Under each motor of an electric aircraft hangs a speed controller that needs a weather cover which also guides its cooling air; 80 are needed a year. Taking the motor mount's underside as zero, the controller is 100 mm across, has feet reaching 65 mm from its axis, and ends 89 mm down in a 58 mm fan blowing 8 l/s downward, with three M4 threads evenly round it on a 37 mm radius, one of them midway between the cables' two sides. The cover passes through a slot 142 mm wide in the arm, whose underside is 53 mm down; cables enter from two opposite sides between 8 and 40 mm down, over a width of 50 mm, and mechanics remove the cover to reach the terminals. Two lugs of the motor's cowl are screwed up under the mount, 63 mm from the axis, and their screw heads end 10 mm down.

A thin cup with screw posts and a grille would need a costly mould, so it is laser-sintered in PA12.

The upper part is 136 mm across with 2 mm walls. Inside, it clears the controller's feet by 1 mm; outside, it leaves about 3 mm to the slot. Below the arm it tapers to 96 mm at the floor, 95 mm down.

The rim stops 12 mm below the mount. Air enters over it, passes the controller and leaves through the floor. Seven slots 6 mm wide, within the fan's 58 mm circle, open about 19 cm², so 8 l/s leaves at roughly 4 m/s. Rain drains the same way.

Two cut-outs, 64 mm wide and 36 mm deep, open opposite sides of the rim to the cables, so the cup drops off without unplugging anything. Three posts, 14 mm across, meet the controller's base, with counterbores that sink the screw heads.

The part in CadQuery (millimetres):

```python
"""Pod boss. Covers the speed controller and ends the slot; air comes in over its rim, and the fan blows it out through the grille in its floor.

Heights count from the middle of the arm, 11 mm above the motor mount's underside."""

import cadquery as cq

ARM_H = 128
MOUNT_Z = -3
MOUNT_T = 8
BOSS_R, BOSS_TIP, BOSS_H, BOSS_T = 68, 48, 42, 2.5
COWL_LUG = 6
ESC_H = 89
ESC_SCREW_R = 37
FAN_R = 29
GRILLE = (6, 8.5, 7)
CLEAR = {3: 3.4, 4: 4.5, 5: 5.5, 6: 6.6, 8: 9, 10: 11, 12: 12.2}

BOSS_FLOOR = -ARM_H / 2 - BOSS_H
ESC_LOW = MOUNT_Z - MOUNT_T - ESC_H

top, knee = MOUNT_Z - MOUNT_T - COWL_LUG - 6, -ARM_H / 2

shell = (
    cq.Workplane("XZ")
    .polyline([
        (0, BOSS_FLOOR),
        (BOSS_TIP, BOSS_FLOOR),
        (BOSS_R, knee),
        (BOSS_R, top),
        (BOSS_R - 2, top),
        (BOSS_R - 2, knee + 0.5),
        (BOSS_TIP - 1.5, BOSS_FLOOR + BOSS_T),
        (0, BOSS_FLOOR + BOSS_T),
    ])
    .close()
    .revolve(360, (0, 0, 0), (0, 1, 0))
    .edges("%CIRCLE").edges(cq.selectors.RadiusNthSelector(0)).fillet(3)
    .faces("<Z").edges("%CIRCLE").fillet(5)
)

pads = (
    cq.Workplane("XY", origin=(0, 0, BOSS_FLOOR))
    .polarArray(ESC_SCREW_R, 0, 360, 3)
    .circle(7)
    .extrude(ESC_LOW - BOSS_FLOOR)
)

grille = (
    cq.Workplane("XY", origin=(0, 0, BOSS_FLOOR))
    .rarray(GRILLE[1], 1, GRILLE[2], 1)
    .rect(GRILLE[0], 2 * FAN_R)
    .extrude(4)
    .intersect(cq.Workplane("XY", origin=(0, 0, BOSS_FLOOR)).circle(FAN_R).extrude(4))
)

# ways for the cables
cable_ways = (
    cq.Workplane("XY")
    .box(64, 2 * (BOSS_R + 1), 72)
    .edges("|Y").fillet(8)
    .translate((0, 0, top))
)

result = (
    shell.union(pads)
    .faces("<Z").workplane(origin=(0, 0, BOSS_FLOOR))
    .polarArray(ESC_SCREW_R, 0, 360, 3)
    .cboreHole(CLEAR[4], 2 * 4.3, BOSS_T)
    .cut(grille)
    .cut(cable_ways)
)
```
